A robot arm stands on a pedestal made of a floor plate, a top plate and the upright between them. Design the upright.

- It fills the 750 mm between the plates. The floor plate is 640 × 640 mm, the top plate 620 × 590 mm.
- In an emergency stop the robot puts 14 kNm of tilting moment and 5 kN of side force on its top, from any direction. It also carries about 500 kg.
- Under that load the top may tilt by at most 0.3 mm per metre, as the arm multiplies any tilt.
- Eight floor anchors stand at the corners and mid-sides of a 540 mm square round the middle. A spanner must reach them.
- Indoors, dry.
- Up to 1,500 a year.

Stiffness decides here, not strength. I use square box section in S235, 400 × 400 mm with a 10 mm wall, sawn to 750 mm. It is equally stiff both ways, welds to both plates and is painted with them.

The moment grows from 14 kNm at the top to 14 + 5 × 0.75 = 17.8 kNm at the foot. With a section modulus of about 1.93 million mm³ that is 9 MPa when the load comes square to a side. Over a corner the modulus is only about 1.4 million mm³, and the stress 13 MPa, which is still little for S235. The top tilts by about 0.15 mm per metre, half of what is allowed.

A 200 mm box with the same wall would still be strong enough. But it is over eight times softer and would tilt by about 1.3 mm per metre.

The flat sides lie 200 mm from the middle, which leaves 70 mm to the centres of the mid-side anchors for a spanner. The corners have a radius of 20 mm.

CAD program (CadQuery, mm):

```python
"""Column."""

import cadquery as cq

PEDESTAL_HEIGHT = 800
TOP_PLATE, FLOOR_PLATE = (620, 590, 30), (640, 640, 20)
COLUMN, COLUMN_WALL, COLUMN_CORNER = 400, 10, 20
COLUMN_LENGTH = PEDESTAL_HEIGHT - TOP_PLATE[2] - FLOOR_PLATE[2]
size = (COLUMN, COLUMN)
wall = COLUMN_WALL
corner = COLUMN_CORNER
length = COLUMN_LENGTH

bore = (
    cq.Workplane("XY")
    .rect(size[0] - 2 * wall, size[1] - 2 * wall)
    .extrude(length)
    .edges("|Z")
    .fillet(corner - wall)
)
tube = (
    cq.Workplane("XY")
    .rect(*size)
    .extrude(length)
    .edges("|Z")
    .fillet(corner)
    .cut(bore)
)

result = tube
```
